A target board senses hits when a bullet joins two conductive layers, one on each face of a 5 mm foam core; this is the front layer, 100 a year. Coordinates run in mm from the middle of the board's foot. The core's edge is straight through (-250, 590), (-250, 350), (-200, 310), (-143, 110), (-50, 0), (50, 0), (165, 145), (245, 327), (250, 540). Arcs close it through (195, 592) to (129, 631), (85, 726) to (-30, 752), (-96, 719) to (-124, 655), (-154, 648) to (-183, 639), and (-221, 620) back to the start.

Fixings with 12 mm spacers pass at (0, 36) and (0, 713). This layer's clip grips a 10 mm wide, 13 mm high notch in the cover at x = -36; the rear layer's clip has one at x = 26 and must not touch this layer. Dead zones: 20 mm at edges and fixing centres, 30 mm at the foot.

The layer must conduct over almost the whole figure, yet meet the rear one only through a bullet. Soft aluminium sheet, 0.2 mm thick, conducts well and is pierced easily. A laser cuts it without a die, which suits 100 a year.

Its edge follows the figure 12 mm inside, so a frayed or bent board edge does not join the layers. Round each fixing a 24 mm hole leaves 6 mm to the spacer.

At the foot a 14 mm wide tab runs down to the edge at x = -36 and fills the 10 mm notch, so the clip lands on metal. On the other side the foil is cut away below 25 mm, from x = 9 outwards. That keeps 12 mm to the other clip's notch, beside it and above it, even if the clip is pushed fully home. All gaps stay within the dead zones allowed.

CAD program (CadQuery, mm):

```python
"""Front foil."""

import math
import cadquery as cq

BOARD_LEFT = [(-50, 0), (-143, 110), (-200, 310), (-250, 350), (-250, 590)]
BOARD_CROWN = [(-221, 620), (-183, 639), (-154, 648), (-124, 655), (-96, 719), (-30, 752), (85, 726), (129, 631), (195, 592)]  # arcs: through, to
BOARD_RIGHT = [(250, 540), (245, 327), (165, 145), (50, 0)]
BOARD_BOLTS = (36, 713)
FOIL_T = 0.2
FOIL_INSET = 12
FOIL_CLEAR = 24
CLIP_X = (-36, 26)
CLIP_NOTCH = (10, 13)


def figure():
    """The half figure: head, shoulders and tapering body."""
    arcs = [*BOARD_CROWN, BOARD_RIGHT[0]]
    shape = cq.Workplane("XY").moveTo(*BOARD_RIGHT[0])
    for point in BOARD_RIGHT[1:] + BOARD_LEFT:
        shape = shape.lineTo(*point)
    for through, to in zip(arcs[::2], arcs[1::2]):
        shape = shape.threePointArc(through, to)
    return shape.close()


def foil(tab_x, other_x):
    """Kept back from the edge, the bolts and the other clip's notch, so that only a bullet joins the two foils; a tab runs down to its own clip."""
    outward = math.copysign(1, other_x)
    notch_x = other_x + outward * (BOARD_RIGHT[-1][0] - CLIP_NOTCH[0] / 2 - FOIL_INSET)
    tab = (
        cq.Workplane("XY")
        .box(CLIP_NOTCH[0] + 4, 2 * FOIL_INSET, FOIL_T, centered=(True, False, False))
        .translate((tab_x, 0, 0))
    )
    notch = (
        cq.Workplane("XY")
        .box(2 * BOARD_RIGHT[-1][0], CLIP_NOTCH[1] + FOIL_INSET, FOIL_T, centered=(True, False, False))
        .translate((notch_x, 0, 0))
    )
    bolts = (
        cq.Workplane("XY")
        .pushPoints([(0, z) for z in BOARD_BOLTS])
        .circle(FOIL_CLEAR / 2)
        .extrude(FOIL_T)
    )
    return (
        figure()
        .offset2D(-FOIL_INSET, "intersection")
        .extrude(FOIL_T)
        .union(tab)
        .cut(notch)
        .cut(bolts)
    )


result = foil(*CLIP_X)
```
